Carries the leg on a prosthetic ankle. Datum: pivot centre; x forward, y along the pin, z up.

- **Leg receiver:** 35.2 mm rim on a dome of 25 mm radius, centre z = 10.4, top z = 32.8.
- **Pyramid insert, from below:** collar 21.44 × 13.3 mm; flange 30 mm, 24.92 mm across flats, its top at z = 19.5; pulls up 8 kN.
- **Pivot stack:** 25 mm wide, on an 11.99 mm pin; 3.5 kN. Screw heads 15.5 × 3 mm bear at y = ±17.2 and must lie sunk. An M3 cap screw at z = 10 locks one.
- **Lug between the cheeks:** 14.5 mm radius.
- **Front bumper:** x = 19 to 41.5, under a flat at z = -4.4; 4.8 kN.
- **Rear bumper:** x = -27.5, top 14.4 mm across at z = 20; leans and swells.
- **Lower housing:** 42 mm wide, deck z = -8.5, scalloped for the cheeks at 15 mm radius about the pin; 15° toe-down, 4° toe-up, 5° roll and 3° twist each way.
- Wet; 600 a year.

Front bumper, pin and receiver load this piece together, so it is one solid block of 7075-T6, milled and anodised. The volume is too small for a forging die.

A fork slot 25 mm wide and 32 mm long takes the pivot stack and keeps the insert's flats square to the pin. Its roof at z = 19.5 leaves 13.3 mm of metal under the dome's top for the flange to pull on.

Each cheek is 8.5 mm thick, of which 4.7 mm lie under the screw head. Half of 3.5 kN on that bore is about 35 MPa. The heads sit 0.8 mm below the surface. A 0.6 mm lead-in inside each lobe helps the fork over the stack.

The rear cup widens from 16.2 to 21 mm, so the bumper can lean. With the tail's underside at z = 6.5, 4.3 mm remain above the deck at 15°.

The nose reaches x = 45 and covers the front bumper. A fine step crosses its top.

The model, in CadQuery:

```python
"""Upper housing."""

import math
import cadquery as cq

LEAD_IN = 0.5
HALF_W, FLAT_X = 21, 8
NOSE_X, NOSE_R = 45, 15.5
TAIL_X, TAIL_R = -40.5, 13
CHIN_Z, LEDGE_Z, TAIL_Z = -4.4, 0.4, 6.5
LOBE_R, LOBE_BLEND = 12.5, 3.2
DOME_R, DOME_TOP_Z, DOME_FLAT_R, DOME_EDGE_R = 25, 32.8, 11.1, 2  # sphere for the standard pyramid receiver
TRUNK = [(-4, 26.2, 43.5), (-1, 26.1, 39.8), (2, 25.9, 36.3), (5, 25.6, 33), (8, 25.1, 29.9), (11, 24.4, 27.1), (14, 23.3, 24.5), (17, 21.8, 22.1),
         (20, 20.4, 20.4), (23, 19.9, 19.9), (26, 19.8, 19.8), (29, 19.8, 19.8), (32, 19.8, 19.8), (35, 19.8, 19.8)]  # z, skirt radius, tip of the nose
INSTEP_R, INSTEP_BLEND, LEDGE_BLEND = 19, 4, 3.2
SEAM_Z, SEAM_X, SEAM_R = 18.1, -0.3, 21.3  # a fine step across the top of the nose, which runs out toward the cheeks
BOSS = [(3.5, 14.3, 43, 43), (7, 14, 43, 43), (9.8, 13.4, 42, 43), (11.5, 12.7, 38, 46), (12.6, 11.9, 30, 56), (13.8, 11.1, 22, 75), (15.8, 10.5, 16, 90),
        (18.5, 10.1, 14, 100), (20.8, 9.7, 14, 100), (21.9, 9.3, 14, 100), (22.6, 8.7, 14, 100), (23, 7.8, 14, 100)]  # z, radius of its end, flare and radius of its flanks
BOSS_BLEND = 4
FORK_HALF, FORK_X, FORK_Z, FORK_R = 12.5, 16, 19.5, 4.2  # room for the lug and the pyramid's flange
FORK_LEAD, FORK_LEAD_ANGLE = 0.6, 30  # lead-in inside each lobe
CUP_MOUTH_D, CUP_D, CUP_Z, CUP_R = 21, 16.2, 20, 2  # upper seat of the rear bumper; it flares, so that the bumper can swell and lean
COLLAR_SEAT_D = 21.5
HEAD_T = 3
HEAD_SINK = 0.8
HEAD_SEAT_D = 15.7
HEAD_Y = HALF_W - HEAD_SINK - HEAD_T
PIN_BORE = 12
LOCK_Z = 10
LOCK_D = 3
LOCK_HEAD_T = 3
LOCK_SEAT_D = 5.8
LOCK_SINK = 0.5
LOCK_Y = HALF_W - LOCK_SINK - LOCK_HEAD_T
BUMPER_X = -27.5


def sin(a):
    return math.sin(math.radians(a))


def cos(a):
    return math.cos(math.radians(a))


def tan(a):
    return math.tan(math.radians(a))


def turned(*profile):
    """A solid of revolution about z through the points (radius, z)."""
    return cq.Workplane("XZ").polyline(list(profile)).close().revolve(360, (0, 0, 0), (0, 1, 0))


def arc_middle(centre, start, end):
    """The point halfway along the short arc from start to end."""
    return centre + (start + end - centre * 2).normalized() * (start - centre).Length


def outline_joint(tip, r):
    """Where the long arc from the cheek meets the round end."""
    angle = 2 * math.degrees(math.atan2(HALF_W - r, tip - r - FLAT_X))
    return tip - r + r * sin(angle), r * cos(angle)


def housing_outline(z):
    """Flat cheeks that run through long arcs into a round nose and a round tail."""
    nose_x, nose_y = outline_joint(NOSE_X, NOSE_R)
    tail_x, tail_y = outline_joint(-TAIL_X, TAIL_R)
    return (
        cq.Workplane("XY", origin=(0, 0, z))
        .moveTo(-FLAT_X, HALF_W)
        .lineTo(FLAT_X, HALF_W)
        .tangentArcPoint((nose_x, nose_y), relative=False)
        .threePointArc((NOSE_X, 0), (nose_x, -nose_y))
        .tangentArcPoint((FLAT_X, -HALF_W), relative=False)
        .lineTo(-FLAT_X, -HALF_W)
        .tangentArcPoint((-tail_x, -tail_y), relative=False)
        .threePointArc((TAIL_X, 0), (-tail_x, tail_y))
        .tangentArcPoint((-FLAT_X, HALF_W), relative=False)
        .close()
    )


def trunk_section(z, skirt, tip):
    """The round skirt under the dome, blended into the instep that slides forward out of it."""
    centre, blend = min(tip - INSTEP_R, INSTEP_R - 0.5), min(tip - skirt, INSTEP_BLEND)
    points = []
    for a in range(-180, 180, 10):
        instep = centre * cos(a) + math.sqrt((tip - centre) ** 2 - (centre * sin(a)) ** 2)
        reach = max(skirt, instep) + (max(blend - abs(skirt - instep), 0) ** 2 / (4 * blend) if blend else 0)
        points.append(cq.Vector(reach * cos(a), reach * sin(a), z))
    edge = cq.Edge.makeSpline(points, periodic=True, parameters=[float(i) for i in range(len(points) + 1)])
    return cq.Wire.assembleEdges([edge])


def skirt_radius(z):
    (z0, r0, _), (z1, r1, _) = next(pair for pair in zip(TRUNK, TRUNK[1:]) if pair[1][0] >= z)
    return r0 + (r1 - r0) * (z - z0) / (z1 - z0)


def boss_section(z, r, flare, flank):
    """The rear boss: a round end, two flaring flanks and the blends that run out in the skirt."""
    out = cq.Vector(-sin(flare), cos(flare), 0)
    start = cq.Vector(BUMPER_X, 0, 0) + out * r
    hub, sunk = start - out * flank, skirt_radius(z) - 0.25
    a, b, c = sunk + BOSS_BLEND, hub.Length, flank + BOSS_BLEND
    angle = math.atan2(hub.y, hub.x) - math.acos((a * a + b * b - c * c) / (2 * a * b))
    blend = cq.Vector(math.cos(angle), math.sin(angle), 0) * a
    joint, end = hub + (blend - hub) * (flank / c), blend * (sunk / a)
    side, run_out = arc_middle(hub, start, joint), arc_middle(blend, joint, end)
    return (
        cq.Workplane("XY", origin=(0, 0, z))
        .moveTo(0, 0)
        .lineTo(end.x, end.y)
        .threePointArc((run_out.x, run_out.y), (joint.x, joint.y))
        .threePointArc((side.x, side.y), (start.x, start.y))
        .threePointArc((BUMPER_X - r, 0), (start.x, -start.y))
        .threePointArc((side.x, -side.y), (joint.x, -joint.y))
        .threePointArc((run_out.x, -run_out.y), (end.x, -end.y))
        .close()
        .val()
    )


def trunk():
    """Dome, skirt and nose."""
    centre = DOME_TOP_Z - math.sqrt(DOME_R**2 - DOME_FLAT_R**2)
    rim = 21
    low = (rim, centre + math.sqrt(DOME_R**2 - rim**2))
    envelope = (
        cq.Workplane("XZ")
        .moveTo(*low)
        .threePointArc((DOME_R * cos(45), centre + DOME_R * sin(45)), (DOME_FLAT_R, DOME_TOP_Z))
        .lineTo(0, DOME_TOP_Z)
        .lineTo(0, -20)
        .lineTo(60, -20)
        .lineTo(60, low[1])
        .close()
        .revolve(360, (0, 0, 0), (0, 1, 0))
    )
    return (
        cq.Workplane(obj=cq.Solid.makeLoft([trunk_section(*row) for row in TRUNK]))
        .intersect(envelope)
        .faces("%SPHERE")
        .edges()
        .filter(lambda e: e.BoundingBox().zmax < centre + 17)
        .fillet(DOME_EDGE_R)
    )


def boss():
    return cq.Workplane(obj=cq.Solid.makeLoft([boss_section(*row) for row in BOSS]))


def cheek_cut():
    """All that is cut from under the upper housing, from the side: chin, lobe and tail."""
    chin = (math.sqrt(LOBE_R**2 - CHIN_Z**2), CHIN_Z)
    return (
        cq.Workplane("XZ", origin=(0, HALF_W + 1, 0))
        .moveTo(-LOBE_R, 0)
        .threePointArc((0, -LOBE_R), chin)
        .lineTo(50, CHIN_Z)
        .lineTo(50, -30)
        .lineTo(-50, -30)
        .lineTo(-50, TAIL_Z)
        .lineTo(-LOBE_R, TAIL_Z)
        .close()
        .extrude(2 * (HALF_W + 1))
        .edges(
            cq.selectors.NearestToPointSelector((chin[0], 0, chin[1]))
            + cq.selectors.NearestToPointSelector((-LOBE_R, 0, TAIL_Z))
        )
        .fillet(LOBE_BLEND)
    )


def upper_skin():
    skin = cq.Workplane("XY", origin=(0, 0, LEDGE_Z)).rect(100, 70).extrude(-14).union(trunk())
    ledge = skin.faces("|Z").filter(lambda f: len(f.innerWires()) > 0).val()
    return (
        skin.newObject(ledge.innerWires()[0].Edges())
        .fillet(LEDGE_BLEND)
        .union(boss())
        .intersect(housing_outline(-40).extrude(80))
        .cut(cheek_cut())
    )


def make_upper_housing():
    housing = upper_skin()
    # Seam across the nose
    seam = (
        cq.Workplane("XY", origin=(0, 0, SEAM_Z))
        .box(NOSE_X, 3 * HALF_W, 2, centered=(False, True, False))
        .cut(cq.Workplane("XY", origin=(SEAM_X, 0, SEAM_Z)).circle(SEAM_R).extrude(2))
    )
    housing = housing.cut(seam)
    # Fork and its lead-in
    fork = (
        cq.Workplane("XY", origin=(0, 0, FORK_Z))
        .rect(2 * FORK_X, 2 * FORK_HALF)
        .extrude(-FORK_Z - LOBE_R - 1)
        .edges("|Z")
        .fillet(FORK_R)
    )
    housing = housing.cut(fork)
    lead_z = -LOBE_R + FORK_LEAD / tan(FORK_LEAD_ANGLE)
    lead = (
        cq.Workplane("YZ", origin=(-LOBE_R, 0, 0))
        .polyline([
            (-FORK_HALF - FORK_LEAD, -LOBE_R),
            (FORK_HALF + FORK_LEAD, -LOBE_R),
            (FORK_HALF, lead_z),
            (-FORK_HALF, lead_z),
        ])
        .close()
        .extrude(2 * LOBE_R)
    )
    housing = housing.cut(lead)
    # Cup for the rear bumper
    r = CUP_MOUTH_D / 2
    cup = (
        turned((0, TAIL_Z), (-r - LEAD_IN, TAIL_Z), (-r, TAIL_Z + LEAD_IN), (-CUP_D / 2, CUP_Z), (0, CUP_Z))
        .edges(">Z")
        .fillet(CUP_R)
        .translate((BUMPER_X, 0, 0))
    )
    housing = housing.cut(cup)
    # Pyramid's bore
    r = COLLAR_SEAT_D / 2
    housing = housing.cut(turned((0, FORK_Z), (r + LEAD_IN, FORK_Z), (r, FORK_Z + LEAD_IN), (r, DOME_TOP_Z), (0, DOME_TOP_Z)))
    # Pivot bore and the seats of both heads
    r = PIN_BORE / 2
    pivot = turned((0, 0), (r, 0), (r, HEAD_Y - LEAD_IN), (r + LEAD_IN, HEAD_Y), (HEAD_SEAT_D / 2, HEAD_Y), (HEAD_SEAT_D / 2, HALF_W), (0, HALF_W))
    for angle in (90, -90):
        housing = housing.cut(pivot.rotate((0, 0, 0), (1, 0, 0), angle))
    # Lock screw, in the near cheek
    lock = turned((0, 0), (LOCK_D / 2, 0), (LOCK_D / 2, LOCK_Y), (LOCK_SEAT_D / 2, LOCK_Y), (LOCK_SEAT_D / 2, HALF_W), (0, HALF_W))
    return housing.cut(lock.rotate((0, 0, 0), (1, 0, 0), 90).translate((0, 0, LOCK_Z)))


result = make_upper_housing()
```
